- Hinge pin for the sideways tilt of a prosthetic wrist, ±20°. It also draws the joint's friction faces together.
- Datum: centre of the joint; y along the pin, front negative.
- Hub that turns on it: 6 mm bore, from y = −10 to 10.
- Front ear: 6 mm reamed hole, from y = −10 to −14.5. On its outer face sit a 1 mm washer, a spring pack 2.1 mm high and the head of an M4 × 10 screw, which pulls the pin forward with 560 N. Allow 1 mm of take-up for wear.
- Back ear: a hole 12.2 mm in diameter with flats 10.2 mm apart, from y = 10.3 to about 16. The pin must press on the hub's face at y = 10 and must not turn in this ear.
- A 0.8 mm braided tendon crosses the pin at y = 0, square to it and parallel to those flats. Below the pin it leans with the hub, up to 20° either way, and it slides through under about 110 N. It must not chafe.
- Sweat and damp reach it. Forty are needed each year.

A tendon has to pass through the middle of a pin that is under 560 N, so the section left at the eye decides the material. A 3 mm eye through the 5.96 mm shank leaves about 10.6 mm², and 560 / 10.6 = 53 MPa. Stainless 303 carries that easily, resists sweat better than plain steel and turns well.

The head is 12 mm in diameter and 5 mm high, with two flats milled 10 mm apart. They slide in the back ear's hole, so the head can follow the springs while the eye stays in line with the tendon. The eye lies 10 mm below the head and is countersunk to 4.6 mm at both mouths. The countersink alone wouldn't keep the braid from chafing: when the hand tilts by 20°, the taut tendon is drawn against the corner where the countersink meets the 3 mm bore, with up to 2 × 110 × sin 10° = 38 N. So this corner is rounded to 0.5 mm and polished at both mouths. The rounding turns through 45°, so a tendon that leans by 20° leaves it before its end and touches no edge.

The shank is 23.5 mm long and ends 1 mm short of the washer's seat, which is the take-up. Its M4 thread is 8 mm deep in a hole drilled 10 mm. That leaves about 1 mm between the drill's point and the eye. A small lead-in helps it through the hub.

The model, in CadQuery:

```python
"""Wrist pin, drawn along z from the underside of its head: z = 0 is the brief's y = 10, and +z points to the back. The eye runs along the program's y."""

import cadquery as cq

RUN = 0.04
PITCH = {3: 0.5, 4: 0.7, 5: 0.8, 6: 1}
TAKE_UP = 1
PIN_D = 6
FLAT_HEAD = (12, 3)
HEAD_FLATS = 10
HUB_HALF = 10
WRIST_EAR_Y = 14.5
TILT_PIN_HEAD = (FLAT_HEAD[0], 5)
WRIST_PIN_EYE = (3, 4.6)
EYE_ROUND = 0.5  # between bore and countersink, polished: the tendon bears here when the hand tilts

WRIST_THREAD = (4, 8, 10)


def tapped_end(thread, end):
    """The profile of a tapped hole in a shaft's lower end, from the mouth to the drill's point."""
    d, depth, drilled = thread
    core = (d - PITCH[d]) / 2
    return [(d / 2, end), (d / 2, end + depth), (core, end + depth), (core, end + drilled), (0, end + drilled + 0.6 * core)]


def headed_pin(head, pin_d, length, thread):
    (d, high), r = head, (pin_d - RUN) / 2
    shank = [(r, 0), (r, 0.5 - length), (r - 0.5, -length)]
    return (
        cq.Workplane("XZ")
        .polyline([(0, high), (d / 2, high), (d / 2, 0), *shank, *tapped_end(thread, -length)])
        .close()
        .revolve(360, (0, 0, 0), (0, 1, 0))
    )


TILT_PIN = (TILT_PIN_HEAD, HUB_HALF, HUB_HALF + WRIST_EAR_Y - TAKE_UP)


def eyed_pin(head, eye_at, length):
    """The flats of its head sit in a pocket, and keep the eye in line with the tendon."""
    (eye, mouth), r = (d / 2 for d in WRIST_PIN_EYE), (PIN_D - RUN) / 2
    flats = (
        cq.Workplane("XY")
        .pushPoints([(-HEAD_FLATS, 0), (HEAD_FLATS, 0)])
        .rect(HEAD_FLATS, 2 * HEAD_FLATS)
        .extrude(head[1])
    )
    half = [(0, r + 1), (mouth + 1, r + 1), (eye, r + eye - mouth)]
    bore = (
        cq.Workplane("XY", origin=(0, 0, -eye_at))
        .polyline(half + [(radius, -y) for radius, y in half[::-1]])
        .close()
        .revolve(360, (0, 0, 0), (0, 1, 0))
        .edges("%CIRCLE")
        .edges(cq.selectors.RadiusNthSelector(0))
        .fillet(EYE_ROUND)
    )
    return headed_pin(head, PIN_D, length, WRIST_THREAD).cut(flats).cut(bore)


result = eyed_pin(*TILT_PIN)
```
